- The shin of a small walking robot: it links the knee's fork to the ankle servo.
- Datum: middle of the seat under the fork's bar; x across, y to the rear, z up.
- Fork bar: on the seat, 33 mm across, 16 mm fore and aft, 7 mm high. Two 2.6 mm screws enter from below at x ±7. Its front should be shielded from knocks.
- Ankle servo: shaft along x, at y 15.7, z -36.6. The case is 26 mm wide between its lands. Its tail points up, leaning forward 26°.
- Fixing holes, M2 in both lands: y -3.5, z -15.4 and y 10.9, z -8.3. A deck 16 mm wide stands 2 mm proud of each land and must stay open for plugs.
- Load: 1.37 N m from either joint; falls on the knee.
- 1,600 a year.

Two cheeks and a seat make a channel, which laser and brake give from one blank of 1.5 mm aluminium 5052-H32.

The channel is 26.3 mm wide inside, 0.15 mm a side over the servo, and the screws close that gap. It grips the servo by its tail only. At stall each of the four screws holds 1.37 / (2 × 0.016) = 43 N. The cheeks are cut out round the deck with 0.4 mm of play, so the plugs stay in reach. The servo's lean is in the cheeks' outline and holes, and all bends stay square.

The seat carries the bar on two 2.8 mm holes. In front of it a tongue of the same sheet is bent upward, the opposite way to the cheeks. It stands 10 mm high and 29 mm wide, with 3.25 mm of air before the bar. A knock on the knee so meets aluminium before the bar. The guard has a slot of 20 × 1.8 mm.

CAD program (OpenSCAD, mm):

```openscad
// Shin frame.

$fn = 96;
eps = 0.01;

NOSE = 10.5;
TAIL = 30.5;
SERVO_MID = (TAIL - NOSE) / 2;
LAND = 13;
DECK_W = 16;
HOLE_IN = 3;                                // M2 holes on 35 x 16, on both faces
HOLE_Y = 8;
TAIL_HOLES = [for (y = [-HOLE_Y, HOLE_Y]) [TAIL - HOLE_IN, y]];
COLLAR = 16.5;
CLEAR_26 = 2.8;
LOOSE_M2 = 2.4;                             // where a bend lies between the holes
SHEET = 1.5;                                // a stalled servo bends the webs to about 100 MPa, of 193 at yield
BEND_R = 1.5;
PLAY = 0.4;                                 // round the servos' decks
EAR_PLAY = 0.15;
ARM = 23;
BASE_T = 7;
BASE_SCREW_X = 7;
FORK = ARM + BASE_T / 2;                    // from the shaft to the face that the base is screwed to
CHANNEL = LAND + EAR_PLAY;
KNEE_KINK = 14;                             // degrees forward of the line from knee to ankle: the knee's fork on its way down
ANKLE_KINK = 12;                            // the ankle servo's tail on its way up
SHIN_FRONT = 9;
SHIN_REAR = 14.5;
KNEE_GUARD = 10;
GUARD_SLOT = [20, 1.8];
SHIN = 65;

servo_angle = 90 + KNEE_KINK + ANKLE_KINK;
lip = -SHIN_FRONT - 1.5 * BEND_R;           // the guard in front of the knee's joint base

function polar(length, angle) = length * [cos(angle), sin(angle)];

// A point of the ankle pitch servo (y rearward) on the shin frame's cheek, as (y, z) from the seat of the knee's base.
function on_shin(x, y) =
    [0, FORK] + polar(SHIN, KNEE_KINK - 90)
    + polar(x, servo_angle) + polar(-y, servo_angle + 90);

// Rounds the outer corners of an outline.
module rounded(r) {
    offset(r = r) offset(delta = -r) children();
}

// The outline of a servo's deck, in the servo's frame.
module deck(play = PLAY) {
    hull()
        for (x = [0, 2 * SERVO_MID])
            translate([x, 0]) circle(d = DECK_W + 2 * play);
}

// A rectangle between these edges.
module pad(x0, x1, y0, y1) {
    translate([x0, y0]) square([x1 - x0, y1 - y0]);
}

// The section of a sheet bent round the outline of its inside.
module bent() {
    difference() {
        offset(r = SHEET) rounded(BEND_R) children();
        rounded(BEND_R) children();
    }
}

module cheek() {
    difference() {
        rounded(0.9)
            difference() {
                polygon([
                    [SHIN_REAR, 5], [-SHIN_FRONT, 5], [-SHIN_FRONT, -12],
                    on_shin(19, -12), on_shin(19, 12.5), [SHIN_REAR, -8]
                ]);
                translate(on_shin(0, 0)) rotate(servo_angle) deck();
            }
        for (h = TAIL_HOLES)
            translate(on_shin(h[0], h[1])) circle(d = LOOSE_M2);
    }
}

module channel() {
    intersection() {
        translate([0, SHIN_REAR, 0])
            rotate([90, 0, 0])
                linear_extrude(SHIN_FRONT + SHIN_REAR)
                    bent() pad(-CHANNEL, CHANNEL, -2 * FORK, -SHEET);
        rotate([90, 0, 90])
            linear_extrude(2 * COLLAR, center = true)
                cheek();
    }
}

module guard() {
    // the bend up from the base
    rotate([90, 0, 90])
        linear_extrude(2 * (CHANNEL - 1.5 * BEND_R), center = true)
            intersection() {
                bent() pad(lip, 20, 0, 20);
                pad(lip - SHEET, 0, -SHEET, 5);
            }
    translate([0, lip, 0])
        rotate([90, 0, 0])
            linear_extrude(SHEET)
                rounded(1.5)
                    pad(-CHANNEL - SHEET, CHANNEL + SHEET, BEND_R + 1, KNEE_GUARD);
}

module guard_slot() {
    translate([0, lip + eps, KNEE_GUARD - 2.8])
        rotate([90, 0, 0])
            linear_extrude(SHEET + 2 * eps)
                hull()
                    for (side = [-1, 1])
                        translate([side * (GUARD_SLOT[0] - GUARD_SLOT[1]) / 2, 0])
                            circle(d = GUARD_SLOT[1]);
}

difference() {
    union() {
        channel();
        guard();
    }
    guard_slot();
    for (x = [-BASE_SCREW_X, BASE_SCREW_X])
        translate([x, 0, -SHEET - eps])
            cylinder(d = CLEAR_26, h = SHEET + 2 * eps);
}
```
